At the end of each arm of a multicopter is a hollow square pod, 92 mm wide inside, with a motor at either end. It glows from within through round openings. Design the piece that carries both lamps.

Datum is the pod's centre, z along its axis. Two tinted cups, 58 mm outside and 55 mm inside at the mouth, face away from each other with their rims at z ±20. In each cup's mouth lies an LED board of 14 × 52 mm, at or just beyond the rim's level. A 3 mm lead reaches the back of each board from the pod's middle. Cups and boards are glued.

The only place to attach is one flat wall, 46 mm from the axis and 4 mm thick, with two 3.4 mm holes at z ±7. Its round openings, 60 mm across, begin at z ±13. The motors' six 5 mm leads come in through the opposite wall; four of them cross the pod between the cups, and all six run on to the motors 36.5 mm from the axis. The piece goes in through an open end before the motor. The load is vibration only; each lamp weighs about 25 g. 400 a year.

Two cups back to back, reached from one side wall, lead to two discs joined by a web. The discs and the screw holes face different ways, so a mould would need slides. At 400 a year I print it in PA12 instead, with no tool.

Each disc is 58 mm across, like the cup, and 1.5 mm thick. A 1.5 mm step of 54.6 mm diameter rises from it. The step centres the cup with 0.2 mm all round and carries the board, whose corners stay inside it. A 6 mm hole in the middle lets the lead through.

The web is 8 mm thick and runs from the wall to 16 mm from the axis, so it supports each disc over 13 mm of its radius. It fills the whole height between the discs, which makes it stiff against their nodding in vibration. At the wall it bears on the 26 mm between the openings, and shows 6 mm in each. Beside it the gap between the discs stays open for the motor leads.

Two 2.3 mm holes, 11 mm deep, take thread-forming screws from outside the pod, so no nut has to be held inside.

The model, in CadQuery:

```python
"""Pod lamp holder."""

import cadquery as cq

POD_W = 100
POD_WALL = 4
CUP_D = 58
CUP_WALL = 1.5
CUP_Z = 20
HOLDER_T, HOLDER_WEB, HOLDER_SCREW_Z = 1.5, (30, 8), 7
POD_BOARD_Z = CUP_Z + HOLDER_T

wall, seat = POD_W / 2 - POD_WALL, CUP_D / 2 - CUP_WALL - 0.2

web = cq.Workplane("XY", origin=(wall - HOLDER_WEB[0], 0, 0)).box(
    *HOLDER_WEB, 2 * CUP_Z - HOLDER_T, centered=(False, True, True)
)
screws = (
    cq.Workplane("YZ", origin=(wall, 0, 0))
    .pushPoints([(0, k * HOLDER_SCREW_Z) for k in (-1, 1)])
    .circle(2.3 / 2)
    .extrude(-11)
)

holder = (
    cq.Workplane("XZ")
    .polyline([
        (3, CUP_Z - HOLDER_T),
        (CUP_D / 2, CUP_Z - HOLDER_T),
        (CUP_D / 2, CUP_Z),
        (seat, CUP_Z),
        (seat, POD_BOARD_Z),
        (3, POD_BOARD_Z),
    ])
    .close()
    .revolve(360, (0, 0, 0), (0, 1, 0))
    .mirror("XY", union=True)
    .union(web)
    .cut(screws)
)

result = holder
```
